A sliding counterweight balances a telescope tube when eyepieces are changed, and this piece joins the weight to its rail. The beech rail stands on the tube's wall and is 284 mm long. Measured out from the wall, it is 38 mm wide at the foot, widens by 20 degrees a side to 49.6 mm at a height of 16 mm, then narrows to 42 mm at its face, 20 mm out. The weight is a closed steel can, 150 mm across, 92 mm long and 1.5 kg, lying lengthwise over the rail's centre line. It should slide at least 130 mm with its full grip on the rail, be freed and locked by hand in the dark, and hold at any tilt from upright to level. Keep 2 mm off the wall. One per telescope, ten a year, used in dew.

The rail is already a dovetail, so the saddle can be a simple channel that hooks under its flanks. I laser cut it from 3 mm mild steel, which welds to the can, and bend both legs inward by 20 degrees to match. It is painted after welding.

Lifted by 1 mm, the legs meet both flanks; let down, the saddle slides. An M6 thumb screw does the lifting: it runs in a nut welded over a 6.6 mm hole and presses on the rail's face. With 100 N from the fingers, the 20 degree flanks see 146 N each. At a friction of 0.2 that holds about 78 N, against some 18 N of weight.

The length is 132 mm, which leaves 152 mm of travel with full grip. The can covers 92 mm of it, and the hole lies 20 mm beyond the can's end, so there is room for fingers. The legs stop 3 mm off the wall when clamped, and 2 mm when let down.

The part in CadQuery (millimetres):

```python
"""Saddle. A channel that grips the stem's dovetail when its thumb screw lifts it."""

from math import cos, radians, sin, tan
import cadquery as cq

CLEAR = {3: 3.4, 3.5: 4, 4: 4.5, 5: 5.5, 6: 6.6}  # clearance holes
STEM_T = 20
STEM_FOOT = 38
DOVETAIL = 20
SADDLE_T, SADDLE_Z, SADDLE_LEG, SADDLE_SCREW, SADDLE_LIFT = 3, (-52, 80), 20, 66, 1  # the weight slides along the stem to balance the eyepiece


def rim(r, angle, hand=1):
    """An offset in the channel's section, by length and angle from straight down."""
    return hand * r * sin(radians(angle)), -r * cos(radians(angle))


SADDLE_MID = STEM_T + SADDLE_LIFT + SADDLE_T / 2
SADDLE_HALF = STEM_FOOT / 2 + SADDLE_MID * tan(radians(DOVETAIL)) + SADDLE_T / 2 / cos(radians(DOVETAIL))
SADDLE_TOP = SADDLE_MID + SADDLE_T / 2
BEND = 1.5 * SADDLE_T  # radius at mid-thickness
BEND_IN, BEND_OUT = BEND - SADDLE_T / 2, BEND + SADDLE_T / 2


def bend(r, angle, hand=1):
    """A point on a bend, by radius and angle from straight down."""
    px, pz = rim(r, angle, hand)
    return hand * (SADDLE_HALF - BEND * tan(radians(45 + DOVETAIL / 2))) + px, SADDLE_MID - BEND + pz


x, z = rim(SADDLE_LEG, DOVETAIL)
dx, dz = rim(SADDLE_T / 2, 90 - DOVETAIL)  # half the leg's thickness, square to the leg
foot_x, foot_z = SADDLE_HALF - x, SADDLE_MID + z
leg, top = 90 - DOVETAIL, 180  # where the bends start and end
mid = (leg + top) / 2

saddle = (
    cq.Workplane("XZ", origin=(0, SADDLE_Z[1], 0))
    .moveTo(foot_x + dx, foot_z + dz)
    .lineTo(*bend(BEND_OUT, leg))
    .threePointArc(bend(BEND_OUT, mid), bend(BEND_OUT, top))
    .lineTo(*bend(BEND_OUT, top, -1))
    .threePointArc(bend(BEND_OUT, mid, -1), bend(BEND_OUT, leg, -1))
    .lineTo(-foot_x - dx, foot_z + dz)
    .lineTo(-foot_x + dx, foot_z - dz)
    .lineTo(*bend(BEND_IN, leg, -1))
    .threePointArc(bend(BEND_IN, mid, -1), bend(BEND_IN, top, -1))
    .lineTo(*bend(BEND_IN, top))
    .threePointArc(bend(BEND_IN, mid), bend(BEND_IN, leg))
    .lineTo(foot_x - dx, foot_z - dz)
    .close()
    .extrude(SADDLE_Z[1] - SADDLE_Z[0])
)
screw_hole = (
    cq.Workplane("XY", origin=(0, SADDLE_SCREW, SADDLE_TOP))
    .circle(CLEAR[6] / 2)
    .extrude(-SADDLE_T)
)

result = saddle.cut(screw_hole)
```
